A propeller's shaft must not pull up out of its lower bearing. The shaft is 10 mm across, has an M4 thread in its lower end, and ends flush with the bearing's lower face. The bearing's inner ring measures 10 mm inside and 13.8 mm outside; its outer ring stands still, and begins at 14 mm. The propeller lifts with up to 100 N, and a spring adds 50 N in the same direction. The part turns with the shaft at up to 5,800 rpm. 1,200 are needed a year.

A plain disc under the inner ring does this, held by a screw in the shaft's end. It has to reach past the 10 mm shaft without touching the ring that stands still, so I make it 13 mm across. That leaves a 1.5 mm band under the inner ring, about 54 mm2, which 150 N loads with 2.8 MPa.

It is 2.5 mm thick, since the band overhangs the screw's head by about 2 mm all round. The bore is 4.2 mm for the M4 screw, close enough to keep the disc nearly central at speed.

I turn it from 7075 bar, tumble it to take off the burrs, and anodise it.

The part in CadQuery (millimetres):

```python
"""Retainer."""

import cadquery as cq

SPACER_D = 13
RETAINER_T = 2.5


def sleeve(bore, outside, length):
    return cq.Workplane("XY").circle(outside / 2).circle(bore / 2).extrude(length)


def make_retainer():
    return sleeve(4.2, SPACER_D, RETAINER_T)


result = make_retainer()
```
